A track sprocket slides onto its drive shaft from outside, and this piece keeps it there. The datum is the hub's outer end face. The hub has a 33 mm bore. The shaft ends 56 mm inside it, with an M8 thread on its axis. Round the face, the toothed wheel forms a well 70 mm across and 8 mm deep. In its floor lie five flush screw heads, 11.2 mm across on a 54 mm circle, which should be kept from mud. If all of the track's side force in a turn reached the sprocket, it would push outward with about 480 N. The piece turns with the sprocket in water, grit and reeds, so nothing may stand out of the well. At two a vehicle, 100 are made a year.

The shaft's central thread allows a single M8 countersunk screw to pull cap and hub home. The cap is turned from 6061-T6 bar, spigot first and dome after parting off.

A 32.9 mm spigot, 4 mm long, centres it in the 33 mm bore. The flange is 68 mm across, which leaves 1 mm all round in the well and covers the screw heads, whose outer edges reach 65.2 mm. The rim is 2 mm thick. From there the face rises to 7 mm, so the cap stays 1 mm below the wheel's outer face and reeds find no edge.

The 90 degree countersink opens to 18 mm and takes the screw's head flush. Under it, 6.5 mm of metal remains down to the spigot's end, ample for 480 N.

CAD program (build123d, mm):

```python
"""Hub cap."""

from build123d import *

CAP_D = 68
CAP_H = 7


def profile(*corners):
    """Half section of a round piece about Z: corners as (diameter, z), or (diameter, z, chamfer)."""
    with BuildSketch(Plane.XZ) as half:
        Polygon(*[(d / 2, z) for d, z, *_ in corners], align=None)
        for d, z, edge in (c for c in corners if len(c) == 3):
            chamfer(half.vertices().sort_by_distance((d / 2, z, 0))[0], edge)
    return half.sketch


with BuildPart() as cap:
    revolve(profile((9, -4), (32.9, -4, 0.5), (32.9, 0), (CAP_D, 0), (CAP_D, 2), (44, CAP_H - 1.5), (24, CAP_H), (18, CAP_H), (9, CAP_H - 4.5)))

result = cap.part
```
